A pinion on a motor shaft throws gear oil back along the shaft towards the lip seal that protects the motor. Something on the shaft has to turn that oil away before it reaches the lip, whose lowest point lies about 2 mm above the oil when the shaft is at rest. The shaft measures 17.01 mm there and runs at 3,000 rpm in both directions. Measured from the gear housing's joint face, the seal's boss ends at 11.5 mm and the pinion begins at 23 mm; the hole around the shaft is 56 mm wide. The seal is 35 mm across. Nothing may work loose during years of reversing, and 2,000 are wanted a year.

A plain ring does this: oil that creeps along the shaft climbs its face and is thrown off the rim, which runs at 5 m/s. I make it 32 mm across. That shades nearly the whole seal and leaves 12 mm all round to the wall of the hole for the oil to fall away. At rest the lowest 5.5 mm of the ring stands in the oil, so it also stirs up some splash as it runs, and the lip has to hold that back.

It is 3 mm thick, which is enough for a firm press fit and leaves air on both sides in the 11.5 mm gap. The bore is 16.97 mm H7. That is 0.04 mm tight on the shaft as drawn, and the H7 limit gives away at most 0.018 mm of it, so no key or clip is needed. Pressing it on takes about 2.3 kN.

Its own spin hardly loads it; the press fit does. At the full 0.04 mm the stress at the bore comes to about 430 MPa (von Mises), and drawn free-cutting bar yields from about 375 MPa, so the skin of the bore gives a little and the ring still grips. Free-cutting steel turned and parted from bar is enough. Chamfers of 0.5 mm at both ends of the bore start it straight from either side.

CAD program (CadQuery, mm):

```python
"""Oil flinger. Z = 0 is its face toward the seal, which sits 13.5 mm from the gear housing's joint face."""

import cadquery as cq

LEAD_IN = 0.5
BALL_FIT = 0.01
SHRINK_FIT = 0.04

FLINGER = (17 + BALL_FIT - SHRINK_FIT, 32, 3)


def turned_ring(bore, outside, length):
    return (
        cq.Workplane("XY")
        .circle(outside / 2)
        .circle(bore / 2)
        .extrude(length)
        .faces("|Z")
        .edges()
        .chamfer(LEAD_IN)
    )


result = turned_ring(*FLINGER)
```
